Inside a plug-in fan module, this circuit board links the fan's leads to a socket that the technician cannot see. It must line itself up as the module slides home.

Sizes in mm; x from the module's centreline, depth from its front face.

- Socket: for a card 1.6 thick and 17.6 wide, centred on x 0. Slot from depth 49.8 to 57.8. It may be 0.4 off to either side once the module is fixed.
- Host funnels at x −18 and 16, for guides 5 wide, to be entered before the slot.
- Two standoffs, 4.2 across, at x ±11, depth 39, with 7 mm washers above the board.
- Supports under the board at x 0, depth 28 and x ±20, depth 42.5.
- Fan header: three 0.5 square pins at x 19, depths 29.5, 31.5 and 33.5.
- Free space: x ±28, depth 21 to 49; only card and guides go further.
- 12 V, 0.2 A, air at 40 °C. 4,000 a year.

The socket sets the thickness, so the board is 1.6 mm FR4, routed to shape with the guides as part of its outline. That saves separate pins and cuts the guides and the tongue in one pass.

- **Float:** the slots are 5.4 x 4.5 mm round 4.2 mm standoffs. They give 0.6 mm to each side, but only 0.15 mm in depth, so the standoffs take the plugging force. While that force holds them against the slots' long sides, the round ends leave 0.45 mm to each side, still more than the 0.4 asked.
- **Prongs:** 5 mm wide, they end 4 mm ahead of the tongue and taper by 1.5 mm a side. That covers the 0.6 mm float plus the 0.4 mm error.
- **Tongue:** 17.6 mm wide with 1 mm corner chamfers, it ends at depth 57, 0.8 mm short of the slot's bottom.
- **Body:** 46 x 23 mm, wide enough for both prongs and the outer supports. Corners have a 1 mm radius, which a router can cut on the inside ones too.
- **Header holes:** 0.9 mm, finished size, as a 0.5 mm square pin is 0.71 mm across its corners. A plated hole is commonly held to ±0.08 mm, so the smallest, at 0.82 mm, still leaves 0.11 mm. A 0.75 mm hole would leave only 0.04 mm, and one that comes out at 0.67 mm refuses its pin.

The part in FreeCAD (millimetres):

```python
"""Board. Underside on z = 0; the tongue carries the gold contacts."""

import FreeCAD as App
import Part
from FreeCAD import Vector

BOARD_W, BOARD_FRONT, BOARD_REAR, BOARD_T, BOARD_CORNER = 46, 25, 48, 1.6, 1
TONGUE_W = 17.6
TONGUE_END = 57
TONGUE_LEAD = 1
PRONGS, PRONG_W, PRONG_AHEAD, PRONG_LEAD = (-18, 16), 5, 4, 1.5
STANDOFF_D = 4.2
STANDOFFS = [(-11, 39), (11, 39)]
BOARD_FLOAT = 0.6
SLOT_W = 4.5
HEADER_AT = (19, 31.5)
WAYS = 3
WAY_PITCH = 2
PIN_HOLE = 0.9  # finished size, after plating


def plate(points):
    outline = Part.makePolygon([Vector(x, y, 0) for x, y in points + points[:1]])
    return Part.Face(outline).extrude(Vector(0, 0, BOARD_T))


def slot(x, y, length, width):
    r = width / 2
    h = length / 2 - r
    a, b = Vector(x - h, y - r, 0), Vector(x + h, y - r, 0)
    c, d = Vector(x + h, y + r, 0), Vector(x - h, y + r, 0)
    outline = Part.Wire([
        Part.LineSegment(a, b).toShape(),
        Part.Arc(b, Vector(x + h + r, y, 0), c).toShape(),
        Part.LineSegment(c, d).toShape(),
        Part.Arc(d, Vector(x - h - r, y, 0), a).toShape(),
    ])
    return Part.Face(outline).extrude(Vector(0, 0, BOARD_T))


board = Part.makeBox(
    BOARD_W, BOARD_REAR - BOARD_FRONT, BOARD_T, Vector(-BOARD_W / 2, BOARD_FRONT, 0)
)
half = TONGUE_W / 2
tongue = plate([
    (-half, BOARD_FRONT),
    (half, BOARD_FRONT),
    (half, TONGUE_END - TONGUE_LEAD),
    (half - TONGUE_LEAD, TONGUE_END),
    (-half + TONGUE_LEAD, TONGUE_END),
    (-half, TONGUE_END - TONGUE_LEAD),
])

side, tip = PRONG_W / 2, PRONG_W / 2 - PRONG_LEAD
prongs = [
    plate([
        (x - side, BOARD_REAR),
        (x + side, BOARD_REAR),
        (x + side, TONGUE_END),
        (x + tip, TONGUE_END + PRONG_AHEAD),
        (x - tip, TONGUE_END + PRONG_AHEAD),
        (x - side, TONGUE_END),
    ])
    for x in PRONGS
]
board = board.multiFuse([tongue] + prongs).removeSplitter()

corners = [
    e for e in board.Edges
    if e.BoundBox.ZLength > BOARD_T / 2 and e.CenterOfMass.y < BOARD_REAR + 0.1
]
board = board.makeFillet(BOARD_CORNER, corners)

cuts = [slot(x, y, STANDOFF_D + 2 * BOARD_FLOAT, SLOT_W) for x, y in STANDOFFS]
for i in range(WAYS):
    y = HEADER_AT[1] + (i - (WAYS - 1) / 2) * WAY_PITCH
    cuts.append(Part.makeCylinder(PIN_HOLE / 2, BOARD_T, Vector(HEADER_AT[0], y, 0)))
board = board.cut(cuts)

result = board
Part.show(result)
```
